Every robot arm must carry its type and electrical data where a fitter can read them. On this one they go on the flat top of the base's connector box.

- The box has two M3 threads, 42 mm apart.
- The flat field round them is about 72 × 70 mm, the longer way across the line of the threads.
- The spot is hosed and wiped daily, with detergent, for the life of the arm.
- No load but the cloth; no edge may catch it or cut a hand.
- 400 a year.

A stuck label would lift at its edges under daily washing, so this is a screwed metal plate. Aluminium 5052 stands up to water, and 1 mm is stiff enough between two screws.

I make it 58 × 54 mm, with the 54 along the line of the holes. That leaves at least 7 mm of the flat field free on every side, and 4.3 mm of metal outside each 3.4 mm hole. The corners have 4 mm radii, and the blank is tumbled after laser cutting, so no sharp edge is left for cloth or hand. It is then painted black as a ground for the lettering. There is nothing to bend and no tool to pay for.

CAD program (build123d, mm):

```python
"""Rating plate."""

import math
from collections import namedtuple
from functools import cache
from build123d import *

Y = Vector(0, 1, 0)
Z = Vector(0, 0, 1)
Holes = namedtuple("Holes", "points out d depth kind cored pitch", defaults=("drill", 0, 0))
Sheet = namedtuple("Sheet", "thickness bends", defaults=((),))


def pair(centre, way, pitch):
    return [Vector(centre) + Vector(way).normalized() * (side * pitch / 2) for side in (-1, 1)]


def shifted(points, by):
    return [Vector(p) + by for p in points]


CLEAR = {3: 3.4, 4: 4.5, 5: 5.5, 6: 6.6, 8: 9, 10: 11, 12: 13.5, 16: 18.5}
BOX_TOP = 170
LABEL_AT, LABEL_SIZE = (-232, 95), (58, 54)
LABEL_TAPS = Holes(pair((*LABEL_AT, BOX_TOP), Y, 42), Z, 3, 6, "tap")


def oblong(plane, u0, u1, v0, v1, r):
    with BuildSketch(plane) as sketch:
        with Locations(((u0 + u1) / 2, (v0 + v1) / 2)):
            RectangleRounded(u1 - u0, v1 - v0, r) if r else Rectangle(u1 - u0, v1 - v0)
    return sketch.sketch


def bend_length(sheet, bend):
    return math.radians(abs(bend.angle)) * (bend.radius + bend.k * sheet.thickness)


def after_bends(sheet, count):
    """Where the flat comes to lie beyond the first bends."""
    place = Location()
    for bend in sheet.bends[:count]:
        half, centre = bend_length(sheet, bend) / 2, sheet.thickness + bend.radius if bend.angle > 0 else -bend.radius
        place *= Pos(bend.x - half, 0, centre) * Rot(0, -bend.angle, 0) * Pos(-bend.x - half, 0, -centre)
    return place


def folded(blank, sheet):
    """A sheet piece from its flat blank; the bends run along y."""
    def between(x0, x1):
        return (blank & oblong(Plane.XY, x0, x1, -1000, 1000, 0)).faces()

    edges = [-1000, *(bend.x + s * bend_length(sheet, bend) / 2 for bend in sheet.bends for s in (-1, 1)), 1000]
    with BuildPart() as part:
        for k in range(len(sheet.bends) + 1):
            place = after_bends(sheet, k)
            for face in between(*edges[2 * k:2 * k + 2]):
                extrude(place * face, sheet.thickness, dir=place.z_axis.direction)
            for bend in sheet.bends[k:k + 1]:
                x, centre = edges[2 * k + 1], sheet.thickness + bend.radius if bend.angle > 0 else -bend.radius
                for face in between(x, edges[2 * k + 2]):
                    span = face.bounding_box()
                    revolve(place * oblong(Plane.YZ.offset(x), span.min.Y, span.max.Y, 0, sheet.thickness, 0),
                            Axis((x, 0, centre), (0, -bend.angle, 0)).located(place), abs(bend.angle))
    return part.part


def pierce(points, d):
    with Locations(*(tuple(p)[:2] for p in points)):
        Circle(d / 2, mode=Mode.SUBTRACT)


LABEL_SHEET = Sheet(1)


def rating_blank():
    with BuildSketch() as blank:
        RectangleRounded(*LABEL_SIZE, 4)
        pierce(shifted(LABEL_TAPS.points, -Vector(LABEL_AT)), CLEAR[3])
    return blank.sketch


@cache
def make_rating_plate():
    return folded(rating_blank(), LABEL_SHEET)


result = make_rating_plate()
```
